One small check valve is used six times in each pump, for petrol and for air, so 120,000 seats a year. Heights count from the underside of the seat's rim.

A flat phenolic disc, 10.5 mm across and 1.2 mm thick, closes on the seat at a height of 0.8 mm and lifts 1.5 mm. A sheet-metal cage guides it. The cage's flange is 17 mm across and lies between 0.4 and 0.8 mm; seat and cage must become one unit that can be handled. The unit drops into an 18.1 mm pocket, or in one place is pressed lightly into 17.96 mm. Either face may have to rest on a gasket of 17.8 mm outside and 14.5 mm bore.

The closed disc may see 1.5 bar. The open valve should pass about as much through its bore as round the lifted disc. Petrol, oil mist and 90 °C must not corrode it.

At 120,000 a year the seat should come off a press complete. Brass C260, 0.4 mm thick, resists petrol and is ductile enough to be cupped and then crimped.

The bore is 7 mm, or 38 mm². The lifted disc opens π × 7 × 1.5 = 33 mm² round it, so neither chokes the other much.

Round the bore the sheet is raised 0.4 mm into a narrow land whose top is at 0.8 mm. The disc touches only there, which needs less force to seal than a broad face and leaves dirt a place to settle beside it. Outside the land the rim is flat on both faces, so either can seal on the gasket.

The edge turns up at 18 mm diameter and folds back over the cage's flange, covering it by 1 mm all round. Three layers of 0.4 mm make a rim 1.2 mm high that holds the valve together without solder.

CAD program (CadQuery, mm):

```python
"""Valve seat. Its rim is crimped over the cage's flange."""

import math
import cadquery as cq

VALVE_D = 18
VALVE_BORE = 7
SEAT_T = 0.4
SEAT_H = 0.8
CAGE_T = 0.4
VALVE_RIM = 2 * SEAT_T + CAGE_T
SEAT = [(VALVE_BORE / 2, SEAT_H - SEAT_T), (4.2, SEAT_H - SEAT_T, 0.4), (4.9, 0, 0.8), (VALVE_D / 2, 0, 0.5)]  # the disc seals on the raised land


def outline(corners):
    """A face from corners (x, y) or (x, y, radius)."""
    points = [c[:2] for c in corners]
    sketch = cq.Sketch().polygon(points + points[:1])
    for x, y, radius in [c for c in corners if len(c) == 3]:
        sketch = sketch.vertices(cq.selectors.NearestToPointSelector((x, y, 0))).fillet(radius).reset()
    return sketch


r, lip = VALVE_D / 2, 7.5
(x1, z1, r1), (x2, z2, r2) = SEAT[1:3]
# the upper corners of the slope sit further out, so that the sheet keeps its thickness
shift = SEAT_T * math.tan(math.atan2(z1 - z2, x2 - x1) / 2)

section = outline([
    *SEAT,
    (r, VALVE_RIM, 0.5),
    (lip, VALVE_RIM),
    (lip, SEAT_T + CAGE_T),
    (r - SEAT_T, SEAT_T + CAGE_T),
    (r - SEAT_T, SEAT_T),
    (x2 + shift, z2 + SEAT_T, r2 - SEAT_T),
    (x1 + shift, z1 + SEAT_T, r1 + SEAT_T),
    (VALVE_BORE / 2, SEAT_H),
])

result = cq.Workplane("XZ").placeSketch(section).revolve(360, (0, 0, 0), (0, 1, 0))
```
